This sliding piece sends air to one chamber of a diaphragm pump while it vents the other, then swaps them. It runs in a sleeve bored 25 mm from the rear and 18 mm in front of −26 (from the sleeve's middle, rearward positive). Chamber ports, each a ring of 2.5 mm holes, are at −39 and −5, exhaust at −22, supply at +30. Rubber stops have their faces at ±55, and the travel is 10 mm. A pilot valve feeds or vents the rear end only; the piece must return without a spring. It has to shift on 2 bar and bear 8.3 bar, in unoiled air, about 175 cycles a minute. Bought PTFE rings, 3.2 mm wide, do the sealing. Each of 3,000 pumps a year takes one.

Air itself can do the returning if the two ends differ in area. Supply always presses on the 18 mm end; when the pilot feeds the 25 mm end, the larger area wins. The net force is π/4 × (25² − 18²) × 0.2 = 47 N on 2 bar once the spool is off its rear stop. At the start that stop can cover the 10 mm tip, which leaves π/4 × (25² − 10² − 18²) × 0.2 = 32 N to overcome the rings' friction.

Acetal is light, so it lands softly on the stops, and it runs dry. The spool is turned, 100 mm long, with lands 0.2 mm under the bores that carry rings at −39, −5 and +44.

A 10 mm bore leads supply air from the waist to the small end through four 6 mm cross holes, in two pairs at right angles, set apart so that no section carries more than two. When the small end rests on its stop, the stop covers this bore. Two 2 mm holes near that end keep the pressure there, so the spool can start back.

The model, in OpenSCAD:

```openscad
// Main spool. Supply air runs through its bore from the waist to the small end.

$fn = 96;

PLAY = 0.1;  // comes twice off the diameter of each land
BLOCK_Y = 57.5;
PORT_PITCH = 17;
EXHAUST_Y = -22;
RIGHT_PORT_Y = EXHAUST_Y - PORT_PITCH;
LEFT_PORT_Y = EXHAUST_Y + PORT_PITCH;
GASKET_T = 1.5;
LEG_Y = BLOCK_Y + GASKET_T;
SPOOL_SMALL = 18;
SPOOL_LARGE = 25;
SPOOL_TRAVEL = 10;
SPOOL_STEM = 14;
SPOOL_WAIST = 17;
SPOOL_TIP = 10;
SPOOL_BORE = 10;
SPOOL_FEEDS = [6, 14];
BUMPER_T = 4;
SPOOL_END = LEG_Y - BUMPER_T - SPOOL_TRAVEL / 2;
LAND = 6;
SPOOL_BORE_L = SPOOL_END + SPOOL_FEEDS[1] + 4;
SPOOL_LANDS = [[RIGHT_PORT_Y, SPOOL_SMALL], [LEFT_PORT_Y, SPOOL_LARGE], [44, SPOOL_LARGE]];
GLIDE_W = 3.2;  // PTFE glide rings, wider than the port holes that they cross
GLIDE_DEPTH = 2;
SPOOL_GROOVES = [for (l = SPOOL_LANDS) [l[0], GLIDE_W, l[1] - 2 * GLIDE_DEPTH]];
// z, diameter, count, first angle
SPOOL_HOLES = [
    [SPOOL_FEEDS[0], 6, 2, 0],
    [SPOOL_FEEDS[1], 6, 2, 90],
    [5.5 - SPOOL_END, 2, 2, 0]
];

// Half section of a shaft length, in (r, z).
module shaft(d, start, end) {
    translate([0, start]) square([d / 2, end - start]);
}

// Half section of a hole up from z = 0, with a 140 degree drill point.
module drilling(d, depth) {
    polygon([[0, -3], [d / 2, -3], [d / 2, depth], [0, depth + d / 2 * tan(20)]]);
}

// Half section of the spool with its lands, grooves and bore.
module spool() {
    difference() {
        union() {
            shaft(SPOOL_STEM, -SPOOL_END, LEFT_PORT_Y);
            shaft(SPOOL_WAIST, LEFT_PORT_Y, SPOOL_LANDS[2][0]);
            shaft(SPOOL_TIP, SPOOL_LANDS[2][0], SPOOL_END);
            for (l = SPOOL_LANDS)
                shaft(l[1] - 2 * PLAY, l[0] - LAND / 2, l[0] + LAND / 2);
        }
        for (g = SPOOL_GROOVES)
            translate([g[2] / 2, g[0] - g[1] / 2]) square([SPOOL_LARGE, g[1]]);
        translate([0, -SPOOL_END]) drilling(SPOOL_BORE, SPOOL_BORE_L);
    }
}

// A ring of cross holes, from the axis outwards.
module cross_holes(z, d, count, first) {
    for (i = [0 : count - 1])
        translate([0, 0, z])
            rotate([0, 0, first + i * 360 / count])
                rotate([0, 90, 0])
                    cylinder(d = d, h = SPOOL_LARGE);
}

difference() {
    rotate_extrude() spool();
    for (h = SPOOL_HOLES)
        cross_holes(h[0], h[1], h[2], h[3]);
}
```
